Half the housing and grip of a 230 V hot-plate tool, split at z = 0; this half (z negative) carries all electrics in the housing. x forwards, y up. 10,000 a year.

- Neck: M5 bolts at x -18, y ±40.5, in steel sleeves 8 x 30; up to 130 °C. Its steel shells lie on the nose at z ±15.1 and step inward at 55° from x -8.5.
- Mica shield: 88 x 24.4, 1 thick, at x -11.2.
- At x -50.25: thermostat face z -21, spindle 6 mm at y -19, M4 screws 14 either side; lamp 10 mm at y 13; switch window 19.2 x 13 on top, y 54.5, panel 2.
- Terminal strip: seat z -5.5, screws x -118, y 18 and 26.
- Cord: 7.2 mm at y 22; clamp screws x -162, y 14 and 30; guard neck 12 mm at x -176.5.
- Lid screws, 3.5 mm: (-149.5, 34), (-149.5, 13), (-66, 53).
- Stand: flank z -27; lip 2 thick, 1.7 deep, at x -59.2, from the foot (y -50) to y 0; 330 N.
- Leads: 2.5 and 3 mm, kept off the seam.

Warm live parts and a hand on the grip call for a stiff, flame-retardant insulator: PA6-GF30 V0, injection moulded. Walls are 2.5 mm with 1° draft, but the nose's front wall, which fills the neck's step, is up to 5 mm thick beside the mouth. Switch window, cord hole and nose mouth open to the parting, and the spindle and lamp holes lie along the pull, so the mould needs no slides.

Thermostat and terminal strip sit on bosses rising from the flank and go in from the open side; the lamp snaps in from outside and the switch from above. The thermostat's screws sit in wells from outside, on 2.5 mm floors. The sleeves press into 7.92 mm seats, 7 mm long. A rib behind the nose's front wall forms the mica's groove.

Seven slotted forks grip the leads with 0.2 mm of squeeze and hold them below the seam. A 2 mm saddle rib supports the cord. The stand's groove is 2.5 mm wide and 2 mm deep, and the wall follows it inward so that it stays 2.5 mm. A rebate along the edge takes the lid's tongue.

CAD program (FreeCAD, mm):

```python
"""Knob half."""

import FreeCAD as App
import Part
from FreeCAD import Vector
from math import atan2, hypot, radians, sqrt, tan

STEP_X = -8.5
STEP_ANGLE = 55
NOSE_BOLTS = [(-18, y) for y in (-40.5, 40.5)]
SLEEVE_L = 30
SLEEVE_BOSS = 11.6
SLEEVE_SEAT, SEAT_L, SLEEVE_HOLE, NOSE_SQUEEZE = 7.92, 7, 8.2, 0.2  # pressed into the knob half, free in the label half, and shorter than the nose
WALL, DRAFT = 2.5, 1
BOX_X, BOX_FOOT, BOX_SHOULDER, BOX_TOP, BOX_HALF = (-72, -28.5), -50, 41, 58.5, 27
BOX_MID, BOX_EDGE_R, TOE = sum(BOX_X) / 2, 3.5, 1.5
COLLAR_X, COLLAR_Y, COLLAR_HALF = -26, (-48.5, 49.5), 19
NOSE_X, NOSE_Y, NOSE_HALF, MOUTH_HALF = -5.5, 47.5, (SLEEVE_L + NOSE_SQUEEZE) / 2, 7
GRIP_Y = 22
GRIP = [(-176.5, 11, 32, 9.5), (-175.5, 6, 34.5, 11.3), (-172.5, 1, 38, 13.3), (-167.5, -0.5, 40.5, 14.5), (-160, 1.5, 41.5, 15),
        (-151, 4.5, 41.5, 15), (-142, 6, 42, 15), (-132, 4, 41.5, 15), (-123, 2.5, 41, 15), (-113, 4.5, 40, 15),
        (-103, 6, 40, 15), (-90, 3, 40, 15), (-79, 0, 40, 15.5), (-68, -1, 40, 16)]  # x, bottom, top, half width
SCOOP_AT, SCOOP_WAY, SCOOP_R = (-112, 41, 11.5), (1, -0.23, 0.27), 6  # thumb scoop
CASE_SCREWS = [(-149.5, 34), (-149.5, 13), (-66, 53)]
GROOVE = (1, 3.1, 1.9, 10.8)  # the seam's lap: from and to under the skin, height, gap at the sleeves
BOSS_D, PILOT_D, PILOT_DEPTHS = 7.2, 2.7, (9.2, 9.2, 10.8, 10.2, 10.2)  # for the housing's and the clamp's 3.5 thread-forming screws
SLIDE_X, SLIDE_W, SLIDE_L = -59.2, 2.5, 50  # a groove up each flank: the foot slides into a stand's channel of 2 mm sheet, whose lips run in them
SLIDE_DEPTH = 2
SWITCH_Y, SWITCH_RIM, SWITCH_CUT, SWITCH_PANEL = 54.5, (21, 15, 2), (19.2, 13), 2  # snap-in window 19.2 x 13
DIAL_Y = -19
DIAL_SPAN = 28
DIAL_Z = -21
SPINDLE_HOLE = 10
KNOB_D = 37
LAMP_Y = 13
LAMP_D = 10
STRIP_X = -118
STRIP_Z = -5.5
STRIP_PITCH = 8
CLAMP_X = -162
CLAMP_SPAN = 16
CLAMP_GAP = 5.5
BARRIER_X = -11.7
MICA_T = 0.4
LEAF_PITCH = 0.6
BARRIER_PLAY = 0.25
CORD_D = 7.2
GUARD_NECK = 12
LEAD_D, SUPPLY_D = 3, 2.5  # over the insulation of 1.5 and 1 mm2
FORK_T, FORK_TINE, FORK_RISE, FORK_GRIP = 1.4, 2.5, 4, 0.2  # slotted ribs grip the leads: thickness, a tine's width and height, squeeze
FORK_PITCH, COMB_X, COMB_Z, RISER_X, RISER_Y, RISER_Z = 5.5, -86, -5, -20.5, 10, -8  # a comb of four in the grip, and two in the nose
FORKS = {"grip fork L": ((COMB_X, GRIP_Y + FORK_PITCH, COMB_Z), 0, SUPPLY_D), "grip fork N": ((COMB_X, GRIP_Y, COMB_Z), 0, SUPPLY_D),
         "grip fork PE": ((COMB_X, GRIP_Y - FORK_PITCH, COMB_Z), 0, LEAD_D), "grip fork bond": ((COMB_X, GRIP_Y - 2 * FORK_PITCH, COMB_Z), 0, SUPPLY_D),
         "nose fork L": ((RISER_X, RISER_Y, RISER_Z), 90, LEAD_D), "nose fork N": ((RISER_X - FORK_PITCH, RISER_Y, RISER_Z), 90, LEAD_D),
         "box fork PE": ((BOX_MID, 25, -17), 0, LEAD_D)}  # the lead's place, heading and size
DIAL_SCREWS = [(BOX_MID, DIAL_Y + s * DIAL_SPAN / 2) for s in (-1, 1)]
STRIP_SCREWS = [(STRIP_X, GRIP_Y + s * STRIP_PITCH / 2) for s in (-1, 1)]
CLAMP_SCREWS = [(CLAMP_X, GRIP_Y + s * CLAMP_SPAN / 2) for s in (-1, 1)]
CLAMP_Z = CLAMP_GAP - CORD_D / 2  # the cord lies on its saddle in line with the guard
LEAN = tan(radians(DRAFT))


def pegs(places, d, z0, z1, angle=DRAFT):
    """Round bosses or holes, d across at z0 and wider by the draft toward z1."""
    h = abs(z1 - z0)
    return [Part.makeCone(d / 2, d / 2 + h * tan(radians(angle)), h, Vector(x, y, z0), Vector(0, 0, 1 if z1 > z0 else -1))
            for x, y in places]


def pad(x, y, z0, z1, angle=DRAFT):
    """A block over the ranges x and y at z0, narrower by the draft toward z1."""
    a, b, h = (x[1] - x[0]) / 2, (y[1] - y[0]) / 2, abs(z1 - z0)
    lean = h * tan(radians(angle))
    block = Part.makeWedge(-a, 0, -b, lean - b, lean - a, a, h, b, b - lean, a - lean)
    block.Placement = App.Placement(Vector(sum(x) / 2, sum(y) / 2, z0), App.Rotation(Vector(1, 0, 0), 90 if z1 > z0 else -90))
    return block


def about(middle, size):
    return middle - size / 2, middle + size / 2


def arc(centre, a, b):
    """The shorter arc about the centre from a to b."""
    middle = (a - centre + b - centre).normalize() * (a - centre).Length
    return Part.Arc(a, centre + middle, b).toShape()


def box_body(inset):
    foot, top, half = BOX_FOOT + inset, BOX_TOP - inset, BOX_HALF - inset
    x, r = BOX_X[0] - 1, 8 - inset
    start = Vector(x, top + LEAN, -1)
    chord = Vector(x, BOX_SHOULDER - inset / 4, half) - start
    inward = Vector(0, -1, -2 * LEAN).normalize()
    radius = chord.dot(chord) / (2 * chord.dot(inward))
    centre = start + inward * radius
    # the shoulder is rounded between the arch and the flat
    corner = Vector(x, centre.y + sqrt((radius - r) ** 2 - (half - r - centre.z) ** 2), half - r)
    flat = Vector(x, corner.y, half)
    touch = centre + (corner - centre) * (radius / (radius - r))
    lines = Part.makePolygon([start, Vector(x, foot - LEAN, -1), Vector(x, foot + half * LEAN, half), flat])
    arch = Part.Face(Part.Wire(lines.Edges + [arc(corner, flat, touch), arc(centre, touch, start)]))
    box = arch.extrude(Vector(BOX_X[1] - BOX_X[0] + 2, 0, 0))
    box = box.common(pad((BOX_X[0] + inset, BOX_X[1] - inset), (-80, 80), -1, 40))
    ends = sorted(box.Faces, key=lambda f: f.CenterOfMass.x)
    edges = [e for e in ends[0].Edges if e.CenterOfMass.z > 0 and e.CenterOfMass.y > foot + 2]
    edges += [e for e in ends[-1].Edges if e.CenterOfMass.z > 0]
    return box.makeFillet(BOX_EDGE_R - inset, edges)


def grip_body(inset):
    rows = GRIP
    if inset:  # a sloping wall is set in further
        rows = [(x, *(v + way * inset * hypot(1, (q - p) / (after[0] - before[0])) for v, p, q, way in zip(row, before[1:], after[1:], (1, -1, -1))))
                for before, (x, *row), after in zip(GRIP[1:], GRIP[2:], GRIP[3:] + GRIP[-1:])]
        rows = [(GRIP[0][0] + inset, GRIP_Y - 12, GRIP_Y + 10, 9), *rows[:-1], (rows[-1][0] + 1, *rows[-1][1:])]
    up = Vector(LEAN, 0, 1).normalize()
    sections = []
    for x, low, high, half in rows:
        flank = [(0, -1), (2 * LEAN * half, 0.75 * half), (0.2 * (high - low), 1.23 * half)]
        poles = [Vector(x, low + y, 0) + up * z for y, z in flank] + [Vector(x, high - y, 0) + up * z for y, z in flank[::-1]]
        curve = Part.BezierCurve()
        curve.setPoles(poles)
        sections.append(Part.Wire([curve.toShape(), Part.makeLine(poles[-1], poles[0])]))
    grip = Part.makeLoft(sections, True, False, False, 8)
    return grip.common(Part.makeBox(120, 60, 30, Vector(-180, -10, -0.95)))


def nose_body(inset):
    front = BARRIER_X + LEAF_PITCH + MICA_T + BARRIER_PLAY if inset else NOSE_X
    nose = pad((BOX_MID, front), (inset - NOSE_Y, COLLAR_Y[1] - inset), -1, NOSE_HALF - inset)
    # the top edge steps down from the collar to the nose
    run, drop = NOSE_BOLTS[0][0] - COLLAR_X, COLLAR_Y[1] - NOSE_Y
    corner = Vector(NOSE_BOLTS[0][0], NOSE_Y - inset, -1)
    outline = [corner, corner + Vector(-2 * run, 2 * drop, 0), corner + Vector(20, 2 * drop, 0), corner + Vector(20, 0, 0), corner]
    lean = Vector(-LEAN * tan(atan2(drop, run) / 2), -LEAN, 1)
    nose = nose.cut(Part.Face(Part.makePolygon(outline)).extrude(lean * 20))
    if not inset:
        x, slope = STEP_X - 1.6, tan(radians(STEP_ANGLE))
        high, low = NOSE_HALF + 5 * slope, NOSE_HALF - 10 * slope
        step = Part.makePolygon([Vector(x - 5, -60, high), Vector(x + 10, -60, low), Vector(x + 10, -60, high), Vector(x - 5, -60, high)])
        nose = nose.cut(Part.Face(step).extrude(Vector(0, 120, 0)))  # follows the neck's step
    return nose.fuse(pad((BOX_MID + 1, COLLAR_X - inset), (COLLAR_Y[0] + inset, NOSE_Y - inset), -1, COLLAR_HALF - inset))


def scoop(r, side):
    way = Vector(*SCOOP_WAY).normalize()
    rod = Part.makeCylinder(r, 60, Vector(*SCOOP_AT) - way * 30, way)
    return rod if side > 0 else rod.mirror(Vector(0, 0, 0), Vector(0, 0, 1))


def housing_body(inset, side):
    """The label half's (side 1) or the knob half's (side -1) skin, or with inset its room."""
    parts = [nose_body(inset), grip_body(inset)]
    if not inset:
        parts.append(pad((BOX_X[0] + 0.2, BOX_X[0] + 2.6), (BOX_FOOT - TOE, BOX_FOOT + 2), -1, BOX_HALF - BOX_EDGE_R))  # toe along the foot's rear edge
    body = box_body(inset).multiFuse(parts).removeSplitter()
    if not inset:
        body = body.common(Part.makeBox(200, 130, 40, Vector(-190, -60, 0)))
        root = [e for e in body.Edges
                if e.Length > 50 and abs(e.CenterOfMass.x - BOX_X[0]) < 1 and type(e.Curve) is Part.BSplineCurve]
        body = body.makeFillet(2, root)  # the grip's root
        body = body.cut(scoop(SCOOP_R, 1))
    return body if side > 0 else body.mirror(Vector(0, 0, 0), Vector(0, 0, 1))


def seam(outer, inner, height, gap):
    """The lap leaves a gap at each sleeve, so that its boss stays whole."""
    ring = housing_body(outer, -1).common(pad((GRIP[0][0], NOSE_X), (BOX_FOOT, BOX_TOP), 0, -height, 0))
    ring = ring.cut(housing_body(inner, 1).translated(Vector(0, 0, -1)))
    ring = ring.cut(pad(about(NOSE_BOLTS[0][0], gap), (BOX_FOOT, BOX_TOP), 1, -2 * height, 0))
    return ring.Solids


def sleeve_seat():
    """A seat without draft, a lead-in, and a free bore up to the parting."""
    seat, free, end = SLEEVE_SEAT / 2, SLEEVE_HOLE / 2 + 0.05, SEAT_L - NOSE_HALF
    outline = [(0, -NOSE_HALF), (seat, -NOSE_HALF), (seat, end), (free, end + 0.5), (free + (1.5 - end) * LEAN, 2), (0, 2), (0, -NOSE_HALF)]
    profile = Part.Face(Part.makePolygon([Vector(x, 0, z) for x, z in outline]))
    return profile.revolve(Vector(0, 0, 0), Vector(0, 0, 1), 360)


def fork_slot(d):
    """A round floor, flanks that squeeze the lead, and a lead-in."""
    r, lead_in = (d - FORK_GRIP) / 2, 0.6
    flank = [(r, 0), (r + (FORK_RISE - 1) * LEAN, FORK_RISE - 1), (r + lead_in, FORK_RISE), (r + lead_in, FORK_RISE + 1)]
    points = [Vector(-FORK_T, y, z) for y, z in flank] + [Vector(-FORK_T, -y, z) for y, z in flank[::-1]]
    floor = Part.Arc(points[-1], Vector(-FORK_T, 0, -r), points[0]).toShape()
    return Part.Face(Part.Wire(Part.makePolygon(points).Edges + [floor])).extrude(Vector(2 * FORK_T, 0, 0))


def wire_forks():
    """They keep the leads down in the knob half, away from the seam, while the housing is closed."""
    ribs, slots = [], []
    for place, turn, d in FORKS.values():
        rib = pad(about(0, FORK_T), about(0, d + 2 * FORK_TINE), FORK_RISE, -BOX_HALF / 2, -0.6)
        ribs.append(rib.rotated(Vector(0, 0, 0), Vector(0, 0, 1), turn).translated(Vector(*place)))
        slots.append(fork_slot(d).rotated(Vector(0, 0, 0), Vector(0, 0, 1), turn).translated(Vector(*place)))
    return ribs[0].multiFuse(ribs[1:]).removeSplitter().cut(slots).Solids


# bosses and ribs inside; what is cut from outside; what is cut from the parting
far, near = -BOX_HALF - 1, 2
inside = [*pegs(NOSE_BOLTS, SLEEVE_BOSS, 0, far, 0.6), scoop(SCOOP_R + WALL, -1),  # the wall follows the scoop and the stand's groove
          pad(about(SLIDE_X, SLIDE_W + 2 * WALL), (BOX_FOOT, BOX_FOOT + SLIDE_L + WALL), far, SLIDE_DEPTH + WALL - BOX_HALF),
          pad((BARRIER_X - 1.9, BARRIER_X - BARRIER_PLAY), about(0, 2 * NOSE_Y), far, 2 * WALL - NOSE_HALF, 0),  # rib behind the barrier
          pad(about(BOX_MID, SWITCH_RIM[0] + 2 * WALL + 1), (SWITCH_Y - SWITCH_PANEL - 0.2, BOX_TOP), far, 0, 0.5)]  # switch panel
outside = [pad(about(SLIDE_X, SLIDE_W), (BOX_FOOT - 2, BOX_FOOT + SLIDE_L), far, SLIDE_DEPTH - BOX_HALF)]
windows = [Part.makeCylinder(GUARD_NECK / 2, 4 * WALL, Vector(GRIP[0][0] - 2 * WALL, GRIP_Y, 0), Vector(1, 0, 0)),
           pad(about(BOX_MID, SWITCH_CUT[0] + 0.3), (SWITCH_Y - 6, SWITCH_Y + 1), near, -SWITCH_CUT[1] / 2, 0.6),
           pad(about(BOX_MID, SWITCH_RIM[0] + 1.6), (0, BOX_TOP + 3), near, -(SWITCH_RIM[1] / 2 + 0.3), 3).common(
               pad(BOX_X, (SWITCH_Y - 0.1, BOX_TOP + 4), near, far, 0.6)),  # the switch's recess
           pad((BARRIER_X, NOSE_X + 3), about(0, 2 * (NOSE_Y - WALL) - 1), near, -MOUTH_HALF, 3)]  # the nose's mouth
# bosses, cord saddle, wire forks, dial and lamp of the knob half
inside += [*pegs(CASE_SCREWS, BOSS_D, 0, far), *pegs(CLAMP_SCREWS, BOSS_D, CLAMP_Z, far), *pegs(STRIP_SCREWS, 5, STRIP_Z, far),
           *pegs(DIAL_SCREWS, 12.6, DIAL_Z, far), pad(about(CLAMP_X, 2), about(GRIP_Y, CLAMP_SPAN), -CORD_D / 2, far, -0.6), *wire_forks()]
outside += [*pegs(DIAL_SCREWS, 8.6, DIAL_Z - WALL, far), *pegs(DIAL_SCREWS, 4.5, DIAL_Z, far),
            *pegs([(BOX_MID, DIAL_Y)], SPINDLE_HOLE, WALL - BOX_HALF, far), *pegs([(BOX_MID, LAMP_Y)], LAMP_D, WALL - BOX_HALF, far),
            pad(about(BOX_MID, 1.4), about(DIAL_Y + KNOB_D / 2 + 4, 6), far, 0.4 - BOX_HALF, 5)]  # the dial's index
windows += [*[pegs([p], PILOT_D, -depth, near, 0.6)[0] for p, depth in zip(CASE_SCREWS + CLAMP_SCREWS, PILOT_DEPTHS)],
            *pegs(STRIP_SCREWS, 1.65, STRIP_Z - 7.2, near, 0.6), *seam(*GROOVE),
            *[sleeve_seat().translated(Vector(x, y, 0)) for x, y in NOSE_BOLTS]]

half = housing_body(0, -1).cut(housing_body(WALL, -1).cut(inside))
half = half.multiFuse(pegs(CLAMP_SCREWS, BOSS_D, CLAMP_Z, 0)).removeSplitter()  # the clamp's bosses stand past the parting
for cut in outside + windows:
    half = half.cut(cut)

result = half.removeSplitter()
Part.show(result)
```
